Inside a robot's forearm this long shaft carries the drive for the tool flange, running in the 19 mm bore of a tube that also turns. From its front end: a splined coupling (18 teeth, module 0.7, toothed right through and 12 mm across inside its teeth) covers the first 23 mm; a lip seal for a 15 mm shaft sits at 26 to 33 mm; a 15 × 24 × 5 ball bearing at 37.5 to 42.5 mm locates the shaft; a 12 × 21 × 5 bearing sits at 726 to 731 mm. A gear with a 12 mm bore and a 4 mm keyway follows a 1 mm shim and ends at 747 mm, clamped by a washer and an M5 screw. Peak torque is 12 N m and top speed 2,660 rpm, in grease. 300 a year.

Whirl decides the thickness. Between bearing centres 688 mm apart, a 17 mm steel shaft first whirls at about 4,400 rpm, well above 2,660, and keeps 1 mm of air to the tube. At 12 N m it twists by 0.7°.

I turn it from 42CrMo4 and grind the seats. The front steps up from 14 mm over the spline to 15 mm by a short cone, which leads seal and bearing on unhurt; the bearing rests against the 17 mm body, and a snap-ring groove holds it. Behind the spline's 15 mm a neck of 10.5 mm lets the hob run out and takes the coupling's set screw. It's the thinnest section, at 53 MPa in torsion.

The rear seat is 12 mm with a keyway 2.5 mm deep. It ends 0.6 mm inside the gear, so the washer clamps the gear. Only 1 mm of metal parts keyway and M5 thread there, which is acceptable at this torque.

CAD program (CadQuery, mm):

```python
"""J6 shaft, along z: its front end lies at z = 196, and its rear end toward +z."""

import math
import cadquery as cq


def polar(radius, *angles):
    return tuple((radius * math.cos(math.radians(a)), radius * math.sin(math.radians(a))) for a in angles)


PITCH = {5: 0.8}
BACKLASH = 0.04  # of a mesh, in modules; each gear takes half
SHIM = 1
HUB_PROUD = 0.6  # of a gear beyond the end of its shaft, so that the end washer clamps it on any shim
J6_GEAR_LENGTH = 15
BEARINGS = {"6801": (12, 21, 5), "6802": (15, 24, 5)}
SHAFT_SEAT = 12
SHAFT_D = 17
SHAFT_SHOULDER = 15
J6_REAR = 927
J6_END = J6_REAR + SHIM + J6_GEAR_LENGTH - HUB_PROUD
END_WASHERS = {5: (16, 3.5)}  # by their screw: diameter, thickness
SCREW_SIZE = 5
SCREW_LENGTH = 16
SCREW_GRIP = END_WASHERS[SCREW_SIZE][1] + HUB_PROUD  # how much of its length lies above the shaft's end
THREAD = math.ceil(SCREW_LENGTH - SCREW_GRIP + 2 * PITCH[SCREW_SIZE])
DRILLED = math.ceil(THREAD + 2 * PITCH[SCREW_SIZE])
SHAFT_RING = (14.4, 17.4, 1)
KEY_WIDE = 4
KEY_SUNK = 2.5
SHORT_KEY = 8
J6_KEY = J6_REAR + 10

J6_START = 196
J5_START = 222
SPLINE_MODULE = 0.7
SPLINE_TEETH = 18
SPLINE_LENGTH = 15
SPLINE_TIP = SPLINE_MODULE * (SPLINE_TEETH + 2)
J6_NECK = (10.5, 23)
NOSE_BEARING = 11.5
TUBE_NOSE_AT = J5_START + NOSE_BEARING
TUBE_NOSE_END = TUBE_NOSE_AT + BEARINGS["6802"][2]
J6_REAR_AT = J6_REAR - BEARINGS["6801"][2]
EDGE = 0.3


def half_tooth(module, teeth, radius):
    """Half the angle of a 20 degree involute tooth at that radius."""
    pressure, base = math.radians(20), module * teeth / 2 * math.cos(math.radians(20))
    roll = math.acos(min(base / radius, 1))
    return math.degrees((math.pi - BACKLASH) / (2 * teeth) + math.tan(pressure) - pressure - math.tan(roll) + roll)


def tooth_gap(module, teeth, start, length):
    """The first gap of a spline that has a tooth on +x."""
    pitch = module * teeth / 2
    root, tip, foot = pitch - 1.25 * module, pitch + 1.2 * module, pitch * math.cos(math.radians(20))
    flank = [(r, half_tooth(module, teeth, r)) for r in (foot, 0.55 * foot + 0.45 * tip, tip)]
    lower = [polar(r, a)[0] for r, a in flank]
    upper = [polar(r, 360 / teeth - a)[0] for r, a in flank]
    floor = polar(root, flank[0][1], 360 / teeth - flank[0][1])
    return (
        cq.Workplane("XY", origin=(0, 0, start))
        .moveTo(*lower[0])
        .threePointArc(lower[1], lower[2])
        .lineTo(*upper[2])
        .threePointArc(upper[1], upper[0])
        .lineTo(*floor[1])
        .lineTo(*floor[0])
        .close()
        .extrude(length)
    )


# Turned section as (radius, z), with its grooves and chamfers
tip_r = SPLINE_TIP / 2
neck_r = J6_NECK[0] / 2
nose_r = SHAFT_SHOULDER / 2
ring_r = SHAFT_RING[0] / 2
shaft_r = SHAFT_D / 2
shoulder_r = (SHAFT_SHOULDER - 0.5) / 2
seat_r = SHAFT_SEAT / 2

section = [
    (0, J6_START),
    (tip_r - EDGE, J6_START),
    (tip_r, J6_START + EDGE),
    (tip_r, J6_START + SPLINE_LENGTH),
    (neck_r, J6_START + SPLINE_LENGTH),
    (neck_r, J6_START + J6_NECK[1]),
    (tip_r, J6_START + J6_NECK[1]),
    (tip_r, J6_START + J6_NECK[1] + 1),
    (nose_r, J6_START + J6_NECK[1] + 3),
    (nose_r, TUBE_NOSE_AT - SHAFT_RING[2]),
    (ring_r, TUBE_NOSE_AT - SHAFT_RING[2]),
    (ring_r, TUBE_NOSE_AT + 0.1),
    (nose_r, TUBE_NOSE_AT + 0.1),
    (nose_r, TUBE_NOSE_END),
    (shaft_r - EDGE, TUBE_NOSE_END),
    (shaft_r, TUBE_NOSE_END + EDGE),
    (shaft_r, J6_REAR_AT - 3 - EDGE),
    (shaft_r - EDGE, J6_REAR_AT - 3),
    (shoulder_r, J6_REAR_AT - 3),
    (shoulder_r, J6_REAR_AT - EDGE),
    (shoulder_r - EDGE, J6_REAR_AT),
    (seat_r, J6_REAR_AT),
    (seat_r, J6_END - EDGE),
    (seat_r - EDGE, J6_END),
    (0, J6_END),
]
shaft = cq.Workplane("XZ").polyline(section).close().revolve(360, (0, 0), (0, 1))

# Spline
gap = tooth_gap(SPLINE_MODULE, SPLINE_TEETH, J6_START, SPLINE_LENGTH)
for k in range(SPLINE_TEETH):
    shaft = shaft.cut(gap.rotate((0, 0, 0), (0, 0, 1), 360 * k / SPLINE_TEETH))

# Keyway, facing +x
keyway_floor = cq.Plane(origin=(seat_r - KEY_SUNK, 0, J6_KEY), xDir=(0, 0, 1), normal=(1, 0, 0))
shaft = shaft.cut(cq.Workplane(keyway_floor).slot2D(SHORT_KEY + KEY_WIDE, KEY_WIDE).extrude(5))

# Thread for the end washer
rear = cq.Workplane("XY", origin=(0, 0, J6_END))
shaft = shaft.cut(rear.circle((SCREW_SIZE - PITCH[SCREW_SIZE]) / 2).extrude(-DRILLED))
shaft = shaft.cut(rear.circle(SCREW_SIZE / 2).extrude(-THREAD))

result = shaft
```
